- Closes the back of a door handle's plate and backs up its door interlock.
- Datum: handle axis and the plate's rear face; z to the operator.
- Door plate: 91.2 mm square inside. Screw bosses for 2.9 mm countersunk screws at (0, ±32), ending at z 1.5; 8.8 mm door bosses at (±32.5, ±32.5).
- Interlock plate slides at z 1.6 and pushes rearward with 450 N.
- Keep x −12 to 24, y −12 to 19.4 free for moving parts.
- A walled tab comes in from the left at y −7.5, 9 mm wide, to x −36.2.
- Plunger at x −18: spring 4.2 mm outside, from z −1.5 to −18.5, needs a seat. Its 3 mm tail passes through. Its flat back, at x −22.3, needs a guide.
- The door behind has a 50 mm hole. Its face lies at z −1.35, with a foam gasket squeezed between it and the cover.
- 20,000 a year.

Sheet steel gives a hard, flat face for the interlock plate in 1.5 mm, where a plastic cover would need ribs in space that isn't there. S355 strip in a progressive die makes it in one pass, and zinc plating follows.

The cover is 90.6 mm square and lies flush with the plate's rear. A door pull presses it toward the door, so the two small screws don't carry that load alone.

The plunger's spring needs a seat 18.5 mm behind the datum. I bend it from the metal of the middle opening: an 8 mm wide stirrup with a 3.4 mm hole for the tail. Its leg stands at x −22.5, where the plunger's back slides on it. The outer corners lie 24.3 mm from the axis, inside the door's hole.

Round holes of 9.5 mm clear the door bosses, and a notch at the left clears the tab's wall.

CAD program (build123d, mm):

```python
"""Rear cover."""

from build123d import *

DOOR_PITCH = 65
COVER, COVER_SCREWS, COVER_SINK = 90.6, [(0, 32), (0, -32)], (5.5, 3.3)
DOOR_SCREWS = [(x * DOOR_PITCH / 2, y * DOOR_PITCH / 2) for x in (-1, 1) for y in (-1, 1)]
DOOR_BOSS = (8.8, 3.5)
COVER_PASS = DOOR_BOSS[0] + 0.7
THIN = 1.5
COVER_BEND = 1.2
COVER_WINDOW = [(-12, -12), (24.5, 20)]  # room for the moving parts
TAB_Y = -7.5
TAB_D = 4.4
BULKHEAD_X = -39.2
BULKHEAD = (1.8, 9)
TAB_SEAL = (TAB_D, 8, 3)  # a foam washer, stuck to the tab's wall, whose 3.4 bore hugs the tab
TAB_X = BULKHEAD_X + TAB_SEAL[2]
LATCH_SPRING = (0.4, 4.2, 17)  # wire, outside, fitted; one each for plate and plunger
PLUNGER_FOOT = -1.5
PLUNGER_BACK = 4.3
PLUNGER_PLAY = 0.2
STIRRUP_W, STIRRUP_HOLE, STIRRUP_Z = 8, 3.4, PLUNGER_FOOT - LATCH_SPRING[2]  # the cover's seat for the plunger's spring
LOCK_X = -18
STIRRUP_X = LOCK_X - PLUNGER_BACK - PLUNGER_PLAY
STIRRUP_ROOT = STIRRUP_X - THIN - COVER_BEND

leg, foot = STIRRUP_X - THIN / 2, STIRRUP_Z - THIN / 2
(x0, y0), (x1, y1) = COVER_WINDOW
with BuildPart() as cover:
    with BuildSketch():
        RectangleRounded(COVER, COVER, 2)
        with Locations((x0, y0)):
            RectangleRounded(x1 - x0, y1 - y0, 2, align=Align.MIN, mode=Mode.SUBTRACT)
        with Locations((STIRRUP_ROOT / 2, 0)):  # the stirrup comes out of this
            RectangleRounded(-STIRRUP_ROOT, STIRRUP_W + 4, 0.8, mode=Mode.SUBTRACT)
        with Locations(DOOR_SCREWS):
            Circle(COVER_PASS / 2, mode=Mode.SUBTRACT)
        with Locations((-COVER / 2, TAB_Y)):  # room for the tab's wall and seal
            RectangleRounded(COVER + 2 * TAB_X + 1, BULKHEAD[1] + 1, 1, mode=Mode.SUBTRACT)
    extrude(amount=THIN)
    with BuildSketch(Plane.XZ):
        with BuildLine():
            FilletPolyline((STIRRUP_ROOT - 1, THIN / 2), (leg, THIN / 2), (leg, foot), (LOCK_X + STIRRUP_W / 2, foot), radius=COVER_BEND + THIN / 2)
        trace(line_width=THIN)
    extrude(amount=STIRRUP_W / 2, both=True)
    with Locations((LOCK_X, 0, STIRRUP_Z)):
        Hole(STIRRUP_HOLE / 2, THIN)
    with Locations([Location(at) * Rot(180, 0, 0) for at in COVER_SCREWS]):
        CounterSinkHole(COVER_SINK[1] / 2, COVER_SINK[0] / 2, THIN, 90)

result = cover.part
```
